Behind the drive board of a hollow robot joint, a small carrier supports the rear end of a turning cable tube and holds a magnetic read head beside it. All sizes are from the tube's axis. The tube runs in a ball bearing, 15 × 24 × 5 mm, and has its true centre from its other end. Three M3 spacers stand at 37 mm radius, at 60°, 180° and 300°. The read head lies on the board's side at 0°, 16 mm wide and reaching to 21 mm, with two M2 screws 11 mm apart at 18.5 mm and a Ø1.8 lead to the rear at 19.8 mm. At 120° and 240° cable plugs, Ø3.8 and centred at 30 mm, go straight past into the board, and clamps 21 mm wide screw on there with M2 at a 16 mm pitch; their inner jaw, 4 mm thick, fills the space from the plate to the plugs' centre line. The head reads across a 0.2 mm gap. Ninety a year.

The outline is irregular but flat, so it is laser cut from 6 mm 6061-T6, then bored and tapped. At 90 a year a punching tool would not pay.

Thickness comes from the bearing: a seat 5 mm deep plus a 1 mm floor, whose Ø21.6 hole leaves a lip behind the outer ring. The seat is bored Ø23.99 for a light press. The same 6 mm gives the M2 clamp threads room in the plate's edge.

Three arms, 9 mm wide, reach the spacers. Their Ø3.4 holes leave play round the M3 screws, so the plate takes its centre from the tube before it is tightened and does not force the bearing.

Toward the plugs the plate ends in flats at 26 mm, 2.1 mm inside the plugs' path, each 22 mm wide for the clamp. The read head has a 17 mm pad with an open slot, so its lead can be laid in from the side.

The part in FreeCAD (millimetres):

```python
"""Large cable plate. It holds the cable tube's rear bearing, and carries the read head and the bus clamps.
z is the tube's axis and points to the drive board; the plate lies from z = -49.6 to -43.6, and x points to 0 degrees."""

import math
import FreeCAD as App
import Part
from FreeCAD import Vector

SHEET_HOLE = {3: 3.4, 4: 4.5, 5: 5.5, 6: 6.6, 8: 9, 2: 2.4, 2.5: 2.9}  # ISO 273 clearance holes
PITCH = {2: 0.4, 2.5: 0.45, 3: 0.5, 4: 0.7, 5: 0.8, 6: 1, 8: 1.25, 12: 1.75}
GRIP = 0.01
ENCODER_LEAD = 1.8
BOARD_T = 1.6
HOLDER_T, HOLDER_LIP, HEAD_W, HEAD_PITCH = 6, 1.2, 16, 11  # cable plate, the lip behind its bearing, read head and its screws
JAW = (4, 21)
JAW_PITCH = 16
JAW_SCREW = (2, 12)
JAW_THREAD = 5
MOUNT_ANGLES = (60, 180, 300)
SOCKET_ANGLES = (240, 120)

# motor
case_z = -10
tube_ball = (15, 24, 5)

# brake, encoders and board
magnet_r = 17
mount_r, mount_m = 37, 3
spacer = 16
socket_r = 30

board_z = case_z - spacer
board_top = board_z - BOARD_T
plate_z = board_top - spacer
holder_z = plate_z - HOLDER_T

Z = Vector(0, 0, 1)


def polar(r, angle, z=0):
    return Vector(r * math.cos(math.radians(angle)), r * math.sin(math.radians(angle)), z)


def across(size):
    return -size / 2, size / 2


def slot(start, length, width):
    """A slot through the plate's thickness. It runs along x between the centres of its ends."""
    x, end, r = start, start + length, width / 2
    outline = Part.Wire([
        Part.makeLine(Vector(x, -r, holder_z), Vector(end, -r, holder_z)),
        Part.Arc(Vector(end, -r, holder_z), Vector(end + r, 0, holder_z), Vector(end, r, holder_z)).toShape(),
        Part.makeLine(Vector(end, r, holder_z), Vector(x, r, holder_z)),
        Part.Arc(Vector(x, r, holder_z), Vector(x - r, 0, holder_z), Vector(x, -r, holder_z)).toShape(),
    ])
    return Part.Face(outline).extrude(Vector(0, 0, HOLDER_T))


def holes(shape, places, d, depth):
    """Holes that run down each place's z."""
    for place in places:
        drill = Part.makeCylinder(d / 2, depth, Vector(0, 0, -depth))
        shape = shape.cut(drill.transformed(place.toMatrix()))
    return shape


def blind_threads(shape, places, m, depth):
    shape = holes(shape, places, m, depth)
    return holes(shape, places, m - PITCH[m], depth + 2 * PITCH[m])


def mount_places(z):
    return [App.Placement(polar(mount_r, a, z), App.Rotation()) for a in MOUNT_ANGLES]


def head_screws(z):
    return [App.Placement(Vector(magnet_r + 1.5, y, z), App.Rotation()) for y in across(HEAD_PITCH)]


def jaw_screws(angle, r):
    turned = App.Placement(Vector(0, 0, 0), App.Rotation(Z, angle))
    outward = App.Rotation(Z, Vector(1, 0, 0))
    return [turned * App.Placement(Vector(r, y, plate_z - HOLDER_T / 2), outward) for y in across(JAW_PITCH)]


def jaw_threads():
    return [at for angle in SOCKET_ANGLES for at in jaw_screws(angle, socket_r - JAW[0])]


def cut_cable_plate():
    """Its two flats for the bus clamps stand back from the sockets, so that the plugs go straight in."""
    reach = socket_r - JAW[0]
    disc = Part.makeCylinder(magnet_r + 2, HOLDER_T, Vector(0, 0, holder_z))
    parts = []
    for angle in MOUNT_ANGLES:
        parts.append(slot(0, mount_r, 3 * mount_m).rotated(Vector(0, 0, 0), Z, angle))
    for angle in SOCKET_ANGLES:
        flat = Part.makeBox(reach, JAW[1] + 1, HOLDER_T, Vector(0, -(JAW[1] + 1) / 2, holder_z))
        parts.append(flat.rotated(Vector(0, 0, 0), Z, angle))
    parts.append(Part.makeBox(magnet_r + 4.5, HEAD_W + 1, HOLDER_T, Vector(0, -(HEAD_W + 1) / 2, holder_z)))
    plate = disc.multiFuse(parts).removeSplitter()
    plate = plate.cut(slot(magnet_r + 2.8, 4, ENCODER_LEAD + 1.2))
    return plate.cut(Part.makeCylinder(tube_ball[1] / 2 - HOLDER_LIP, HOLDER_T, Vector(0, 0, holder_z)))


p = cut_cable_plate()
seat, floor = tube_ball[1] / 2 - GRIP / 2, plate_z - tube_ball[2]
p = p.cut(Part.makeCylinder(seat, tube_ball[2], Vector(0, 0, floor)))
p = p.cut(Part.makeCone(seat, seat + 0.3, 0.3, Vector(0, 0, plate_z - 0.3)))
p = holes(p, mount_places(plate_z), SHEET_HOLE[mount_m], HOLDER_T)
p = holes(p, head_screws(plate_z), SHEET_HOLE[2], HOLDER_T)
p = blind_threads(p, jaw_threads(), JAW_SCREW[0], JAW_THREAD)

result = p.removeSplitter()
Part.show(result)
```
